The power electronics of a factory robot are wired on the bench and then go in as one unit. Needed: the panel that carries them along one side of the frame, 300 a year.

- Two square posts, 361 mm apart, offer M6 threads in their outer faces, two in each, 104 mm apart in height. Datum: the middle height of these threads.
- Outside the posts 38 mm is free to the body skin, but the body is lowered over the panel, and its brackets pass 12 mm from the posts' outer faces. A light strip limits the panel to 70 mm below datum. It may run 13 mm past the front post's centre, where the body's sensor slot begins, and 75 mm past the rear one's.
- The units face the middle of the robot and take M4 screws from that side only: motor driver (holes 140 x 70), two contactors (56 apart), a 116 mm equipment rail (102 apart) and a shunt regulator (82 apart, upright).
- The units weigh 1.3 kg. The robot drives over 10 mm sills.

Side by side, with the two contactors stacked, the hole patterns and the rail alone take 312 mm, so one plate spanning both posts holds them all. It is 433.5 mm long and 136 mm high, which ends 68 mm below datum, 2 mm clear of the light strip.

I use 2 mm 5052, laser-cut and bent. It is light, conducts the driver's heat and needs no paint indoors. A flat 2 mm sheet would drum between posts 361 mm apart when the robot hits a sill. The long edges are therefore turned out into 10 mm lips, away from the units, in the free space towards the skin.

Two millimetres is too thin for M4 threads, and the back can't be reached once the plate is in. Twelve 5.4 mm holes take press-in nuts from the outer side. The four post holes are 7.5 mm for M6, which gives the welded posts some tolerance.

The model, in CadQuery:

```python
"""Drive plate, drawn where it sits in the robot: x points out to the skin, the front is -y, and z is the height above the floor, with the datum at z = 276."""

import cadquery as cq

SIDES = (1, -1)
CLINCH = {3: (4.2, 6.3, 1.5), 4: (5.4, 7.9, 2), 5: (6.4, 8.7, 2), 6: (8.7, 11, 4)}  # shank, body, height


def grid(dx, dy, x=0, y=0):
    """The corners of a rectangle about (x, y)."""
    return [(x + a * dx / 2, y + b * dy / 2) for a in SIDES for b in SIDES]


CASTER_Y = 253
TUBE = 25
POST_X, PORTALS_Y = 188, (-108, CASTER_Y)  # the centres of the front and the rear post
PLATE_T, PLATE_Z, PLATE_HEIGHT, PLATE_LIP, PLATE_SCREWS, PLATE_END_Y = 2, 276, 136, 10, 104, 313
PLATE_X = POST_X + TUBE / 2
CONTACTOR = dict(holes=[(28, 0), (-28, 0)])
UNITS = dict(
    driver=dict(at=(-15, 276), holes=grid(140, 70)),
    shunt=dict(at=(289, 264), holes=[(0, 41), (0, -41)]),
    contactor1=dict(CONTACTOR, at=(94, 248)),
    contactor2=dict(CONTACTOR, at=(94, 304)),
    rail=dict(at=(180, 276), holes=[(51, 0), (-51, 0)]),
)


def unit_holes():
    return [(u["at"][0] + y, u["at"][1] + z) for u in UNITS.values() for y, z in u["holes"]]


POST_HOLES = [(y, PLATE_Z + s * PLATE_SCREWS / 2) for y in PORTALS_Y for s in SIDES]

low, high = PLATE_Z - PLATE_HEIGHT / 2, PLATE_Z + PLATE_HEIGHT / 2
plate = (
    cq.Workplane("XZ", origin=(0, PLATE_END_Y, 0))
    .polyline([
        (PLATE_X + PLATE_LIP, high),
        (PLATE_X, high),
        (PLATE_X, low),
        (PLATE_X + PLATE_LIP, low),
        (PLATE_X + PLATE_LIP, low + PLATE_T),
        (PLATE_X + PLATE_T, low + PLATE_T),
        (PLATE_X + PLATE_T, high - PLATE_T),
        (PLATE_X + PLATE_LIP, high - PLATE_T),
    ])
    .close()
    .extrude(PLATE_END_Y - PORTALS_Y[0] + TUBE / 2)
)
# the bends, inside and outside
plate = plate.edges("|Y").filter(lambda e: abs(e.Center().x - PLATE_X - PLATE_T) < 0.01).fillet(PLATE_T)
plate = plate.edges("|Y and <X").fillet(2 * PLATE_T)

plate = plate.cut(cq.Workplane("YZ").pushPoints(POST_HOLES).circle(3.75).extrude(300))
plate = plate.cut(cq.Workplane("YZ").pushPoints(unit_holes()).circle(CLINCH[4][0] / 2).extrude(300))

result = plate
```
